The axle in question carries one drive wheel of a toy robot and brings it the torque of a gear train. All positions are distances out from the toy's mid-plane.

From 25.6 to 30.6 is a blind plastic bearing of 2.1 mm bore. A gear with a 2.1 mm bore turns freely on the axle from 33.7 to 38.75. The last gear, bore 1.94, sits from 38.9 to 43.8 and must drive the axle. The cover's bearing runs from 44.0 to 45.9 and will be bored to suit you. The wheel, bore 1.94, sits from 46.1 to 52.1.

Gear and wheel must each find their position without measuring. They keep the axle in place endways, one on each side of the cover, but may not pinch it between them. The wheel carries 2.7 N at its middle and up to 93 N mm at stall, at about 70 rpm, in greased bearings. Two per toy, so 200,000 a year.

A plain 2 mm wire fits the bores but gives nothing to press against. A thicker journal between gear and wheel solves that: 2.8 mm across, from 43.8 to 46.1 mm out. The gear is pressed on from one end and the wheel from the other, each on a knurl and up to a 0.4 mm shoulder. The journal is 0.4 mm longer than the cover's bearing, so gear and wheel can't pinch it. The axle floats by those 0.4 mm, and at either end of its float the gear's hub or the wheel rubs on the cover. With a side push as great as the wheel's load, and friction of 0.2 at a radius of 3 mm, that takes 2.7 x 0.2 x 3 = 1.6 N mm, under 2% of the stall torque.

At 200,000 a year the journal is upset from wire. Turning would cut a 2.8 mm bar down over most of its length. The soft steel C10C is made for heading, and the loads are small. In the 2 mm end, stall torque gives 93/1.57 = 59 MPa in shear. The wheel's load, 3 mm from the shoulder, gives 2.7 x 3/0.785 = 10 MPa in bending.

The axle is 26 mm long and ends 0.1 mm inside the wheel's face. Both ends have 0.3 mm chamfers.

CAD program (CadQuery, mm):

```python
"""Axle."""

import cadquery as cq

PLAY = 0.2
PIN_D = 2
PIN_CHAMFER = 0.3
WHEEL_X = 46.1
WHEEL_W = 6
AXLE_X = 26
JOURNAL_D = 2.8
CASE_RIM = 44
JOURNAL_X = CASE_RIM - PLAY


def steel_pin(length):
    """A pointed steel pin along z."""
    return cq.Workplane("XY").circle(PIN_D / 2).extrude(length).edges("%CIRCLE").chamfer(PIN_CHAMFER)


JOURNAL, AXLE_L = (JOURNAL_X - AXLE_X, WHEEL_X - AXLE_X), WHEEL_X + WHEEL_W - AXLE_X - PLAY / 2


def make_axle():
    """The axle along z, with its inner end on z = 0, 26 mm out from the toy's mid-plane, and z pointing outward.
    The last gear is pressed on from one end and the wheel from the other, each on its own knurl and up to the journal. It turns at 70 rpm under 2.7 N, in greased bores.
    The knurls are not drawn; they lie within the gear, z = 12.9 to 17.8, and within the wheel, z = 20.1 to 25.7."""
    journal = cq.Workplane("XY", origin=(0, 0, JOURNAL[0])).circle(JOURNAL_D / 2).extrude(JOURNAL[1] - JOURNAL[0])
    return steel_pin(AXLE_L).union(journal)


result = make_axle()
```
